A brittle ferrite magnet lies between a steel flange and a steel brake shoe in a mower clutch. This part keeps it in place. Positions are from the magnet's centre, 79.5 mm from the shaft's axis.
- Magnet: 21 mm radially, 25 mm across, 7.7 mm high, with two opposite corners cut off beside the bushes.
- Flange and shoe are 7.8 mm apart, held by two bushes of stainless steel 304, which is scarcely magnetic, 7.5 mm across. One stands 5.5 mm inward and 14 mm to one side, the other 5.5 mm outward and 14 mm to the other side.
- The magnet must touch neither the bushes nor a steel disc that spins 14 mm inward of its centre.
- Its flux must not be led round it from pole to pole.
- A second, mirrored place should take the same part turned over.
- Hosing, wet grass, 60 °C air.
- Make 120,000 a year; each clutch has two.

A steel frame would short the magnet's poles, so this one is plastic: glass-filled nylon, injection moulded.

The two bushes already stand beside the magnet, so the sleeve locates on them and needs no fastening of its own. Its 7.6 mm holes slip over them with 0.1 mm of play. Being two, they also stop it from turning.

The pocket is a rectangle of 21.7 x 25.7 mm, which leaves the magnet about 0.3 mm on each side. Round each bush a collar of about 1 mm reaches into the pocket, where the magnet's corner is missing, and keeps ceramic off steel.

The outer wall is 1.25 mm thick. Towards the shaft it ends 12.1 mm from the centre, 1.9 mm short of the spinning disc. The height of 7.6 mm is 0.2 mm less than the space between flange and shoe, so the sleeve can't rattle up and down much. The full 7.8 mm would leave nothing for tolerance: moulded 0.1 mm too high, or swollen by water, the sleeve would hold the shoe off its bushes, and the shoe would sit on nylon, which creeps. All upright walls except the bush holes have 0.6° of draft, so the part leaves a simple two-part mould.

The part in CadQuery (millimetres):

```python
"""Magnet sleeve, drawn about the shaft's axis: x points outward, the magnet's centre is at x = 79.5, and z = 0 is at mid-height."""

import cadquery as cq

SLIP = 0.1
FLANGE_Z = 38.5
ROTOR_Z, GAP = 42.5, 0.5  # height of the face that the spinning disc (the armature) is drawn onto, and the disc's stroke
ARMATURE_T = 3.3
ARMATURE_Z = ROTOR_Z + GAP
ARMATURE_TOP = ARMATURE_Z + ARMATURE_T
EAR_R = 6.3
SHOE_RIVETS = [(74, 14), (85, -14)]
MAGNET_X, MAGNET_L, MAGNET_W, MAGNET_PLAY = 79.5, 21, 25, 0.7
BUSH_D, BUSH_H = 7.5, ARMATURE_TOP - FLANGE_Z  # the bushes carry the shoes and set the gap
SLEEVE_H = BUSH_H - 0.2  # moulded tall or swollen by water, it still leaves the shoe on the bushes
SLEEVE_WALL = 1.6

outline = (
    cq.Sketch()
    .push([(MAGNET_X, 0)])
    .rect(MAGNET_L + 2 * SLEEVE_WALL, MAGNET_W + 2 * SLEEVE_WALL)
    .reset()
    .vertices()
    .fillet(1)
    .reset()
    .push(SHOE_RIVETS)
    .circle(EAR_R - 1)
    .reset()
    .clean()
)
pocket = (
    cq.Sketch()
    .push([(MAGNET_X, 0)])
    .rect(MAGNET_L + MAGNET_PLAY, MAGNET_W + MAGNET_PLAY)
    .reset()
    .vertices()
    .fillet(1)
    .reset()
    .push(SHOE_RIVETS)
    .circle(BUSH_D / 2 + 1, mode="s")
    .reset()
)

sleeve = (
    cq.Workplane("XY")
    .workplane(offset=-SLEEVE_H / 2)
    .placeSketch(outline)
    .extrude(SLEEVE_H, taper=0.6)
)
sleeve = sleeve.cut(
    cq.Workplane("XY")
    .workplane(offset=-SLEEVE_H / 2)
    .placeSketch(pocket)
    .extrude(SLEEVE_H, taper=0.6)
)
sleeve = sleeve.cut(
    cq.Workplane("XY")
    .pushPoints(SHOE_RIVETS)
    .circle((BUSH_D + SLIP) / 2)
    .extrude(SLEEVE_H, both=True)
)

result = sleeve
```
